Needed 150 times a year: a cover for a small belt drive on a sliding stage, to keep out fingers and drips. The upper shaft's axis and the drive plate's outer face are the datum. The lower shaft is 30 mm straight below; the belt's outside radius is 5 mm at both pulleys, the lower pulley's flanges are 12 mm across, and belt and pulleys lie between 1 and 14.4 mm from the face. The first millimetre holds the flange of the upper shaft's bearing, 10.3 mm across. The drive plate's top edge is 5.5 mm above the axis. A deck slides over it along the shafts, its underside 6 mm above the axis, with a channel 20 wide whose ceiling is at 8.5. M3 threads in the drive plate sit 12 mm to each side, 11.5 below the axis. Round the lower shaft the plate has a 23 mm hole, and from it a slot 13.2 wide runs down to the plate's lower edge; the motor's face lies 6 mm behind the plate's. The heads of the motor's four screws, 4.5 mm across, stand on the plate 11.5 mm to each side of the lower shaft, 11.5 above and below it.

The deck leaves almost no height, and that shapes the top. The belt reaches 5 mm above the axis and the channel's ceiling is at 8.5. The roof fits between them: 1.5 mm thick, from 6 to 7.5, with 1 mm of air on each side.

Over the first millimetre next to the drive plate, the roof's underside drops to 5.5. This lip meets the plate's top edge, where drips would enter, but does not overlap it. The screw holes let the cover sit 0.2 mm too high, which would open a slit, so press it down while its screws are tightened. Pressed right down, the lip overlaps the edge by 0.2 mm and has 0.15 mm to spare over the bearing's flange.

The rest is a long round-ended cup with 2 mm walls, 18 wide outside. That leaves 1 mm round the 12 mm flanges inside, and 0.25 mm to the heads of the motor's screws outside. Only the round end rises into the channel, at most 13.4 wide there, so each flank is 3.3 mm away. It is 17 deep, so 0.6 mm remains beyond the pulleys. A 3 mm hole at the bottom drains what still gets in. Round the lower shaft the plate's hole is wider than the cup, so a gap of 2.5 mm stays open there, and one of up to 6 mm at the slot: too narrow for a finger to reach the belt, but open to splashes from below. The 2.5 mm gap also runs up both sides of the cup, to 7 mm above the lower shaft, so drips that run down the plate can get in: here the cover misses its brief. It needs a flat rim round its lower end, 2 mm thick and 26 across, which would lap the hole's edge by 1.5 mm and stay 1 mm clear of the motor's screw heads. Only the slot's lower end would then stay open.

Two flat ears, 2 mm thick, take the screws. Printing in PA12 makes cup, lip and ears in one piece without a mould.

The model, in CadQuery:

```python
"""Belt cover.

The upper shaft's axis is at x = -134, y = 113, and the drive plate's outer face is z = 0.
As mounted, y points up and z out from the plate; so UP here means outward, and FRONT downward.
"""

import cadquery as cq

SIDES = (-1, 1)
CLEARANCE = {2.5: 2.9, 3: 3.4, 4: 4.5, 5: 5.5, 6: 6.6}
TABLE_Z = 86
TABLE_T = 13
PLATE_T = 9.5
BED_Z = TABLE_Z + TABLE_T
SADDLE_Z = BED_Z + PLATE_T + 0.5
DECK_Z, DECK_T = SADDLE_Z + PLATE_T + 0.5, 8
NUT_AXIS = 6
X_SCREW_Y = -134
X_SCREW_Z = DECK_Z - NUT_AXIS
X_BELT_CENTRES = 30
X_MOTOR_Z = X_SCREW_Z - X_BELT_CENTRES
BELT_COVER_W, BELT_COVER_H, BELT_COVER_T, COVER_EAR, COVER_EAR_Z = 18, 17, 2, 12, 101.5
BELT_ROOF = 1.5
FLANGE = 1


def belt_slot(width, low, high):
    """A slot round both pulleys, from z = low to z = high."""
    return (
        cq.Workplane("XY", origin=(X_SCREW_Y, (X_MOTOR_Z + X_SCREW_Z) / 2, low))
        .slot2D(X_BELT_CENTRES + width, width, 90)
        .extrude(high - low)
    )


def above(y):
    """A block over the full depth of the cover, from y upward."""
    return cq.Workplane("XY", origin=(X_SCREW_Y, y, 0)).box(
        2 * BELT_COVER_W, DECK_Z + DECK_T - y, BELT_COVER_H, centered=(True, False, False)
    )


BELT_COVER_SCREWS = [(X_SCREW_Y + s * COVER_EAR, COVER_EAR_Z) for s in SIDES]

ears = (
    cq.Workplane("XY", origin=(X_SCREW_Y, COVER_EAR_Z, 0))
    .slot2D(2 * COVER_EAR + 7, 7)
    .extrude(BELT_COVER_T)
)
part = belt_slot(BELT_COVER_W, 0, BELT_COVER_H).union(ears).cut(above(DECK_Z + BELT_ROOF))

for ceiling, start in ((SADDLE_Z + PLATE_T, 0), (DECK_Z, FLANGE)):  # a lip closes the roof on to the drive plate
    room = belt_slot(BELT_COVER_W - 2 * BELT_COVER_T, start, BELT_COVER_H - BELT_COVER_T)
    part = part.cut(room.cut(above(ceiling)))

drain = (
    cq.Workplane("XZ", origin=(X_SCREW_Y, X_MOTOR_Z, BELT_COVER_H / 2))
    .circle(3 / 2)
    .extrude(BELT_COVER_W)
)
screw_holes = (
    cq.Workplane("XY")
    .pushPoints(BELT_COVER_SCREWS)
    .circle(CLEARANCE[3] / 2)
    .extrude(BELT_COVER_T)
)

result = part.cut(drain).cut(screw_holes)
```
